When the robot's lift table rises, a gap opens between its sheet metal cover and the fixed hood beside it. Nobody should get fingers into it. Design the screen that closes the gap at one end of the table.

It hangs from the underside of the cover, which is our datum, and its outer face is flush with the cover's edge. The cover is 518 mm wide inside, with 6 mm bends along both sides. The hood's edge stands 2 mm away. Under it a soft rubber lip wipes your part, 7 mm below datum with the table down, along 498 mm. The table rises up to 25 mm, and the lip must never lose contact. A plate lies 52 mm below datum. Just beyond your part's ends stand the robot's side trims, 506 mm apart, their tops 22 mm below datum with the table down. No more screw heads may show on the white cover. There is one screen at each end: 400 a year.

The lip starts 7 mm down and the table rises 25 mm, so the screen must reach more than 32 mm below the cover. I give it 34 mm. That keeps 2 mm in hand at the top of the lift, and 18 mm free above the plate when the table is down.

It is an angle with a short ear at each end, laser-cut and folded from 2 mm 5052 aluminium and powder coated white. The upper flange is 30 mm wide, enough area to bond it under the cover, so no screw shows. The smooth outer face is what the rubber runs on, so it has no holes.

At 502 mm long the angle covers the 498 mm lip and ends 8 mm short of the cover's sides, clear of their 6 mm bends. A longer flange would ride on those bends and not lie flat for the adhesive. But the angle alone would leave a slot 8 mm wide at each end, 23 mm high with the table up, and a child's finger or a slim fingertip could get in, where the sinking cover would shear it against the hood. So the hanging leg has an ear at each end that makes it 6 mm longer, 514 mm in all, but only from 4 to 20 mm below datum: there it clears the cover's bends, stays 2 mm above the side trims and leaves no hole wider than about 5 mm. The load is only the lip and a stray hand, and the fold makes the strip stiff enough for both.

The model, in CadQuery:

```python
"""Apron. Keeps fingers out from under the raised table; its outer corner lies on the origin."""

import cadquery as cq

BAND_HALF_W = 253
SKIN_T, SKIN_BEND_R = 2, 2
APRON_H = 34
APRON_W = 30
EAR_L, EAR_TOP, EAR_FOOT = 6, 4, 20  # top and foot are measured down from the cover

bend = SKIN_BEND_R + SKIN_T

apron = (
    cq.Workplane("XZ")
    .moveTo(-APRON_W, 0)
    .lineTo(-bend, 0)
    .tangentArcPoint((0, -bend), relative=False)
    .lineTo(0, -APRON_H)
    .lineTo(-SKIN_T, -APRON_H)
    .lineTo(-SKIN_T, -bend)
    .tangentArcPoint((-bend, -SKIN_T), relative=False)
    .lineTo(-APRON_W, -SKIN_T)
    .close()
    .extrude(BAND_HALF_W - SKIN_T, both=True)
)

# The ears fill the slots at the cover's sides, below its bends and above the side trims.
ears = (
    cq.Workplane("XY")
    .box(SKIN_T, 2 * (BAND_HALF_W - SKIN_T + EAR_L), EAR_FOOT - EAR_TOP, centered=(False, True, False))
    .translate((-SKIN_T, 0, -EAR_FOOT))
)

result = apron.union(ears)
```
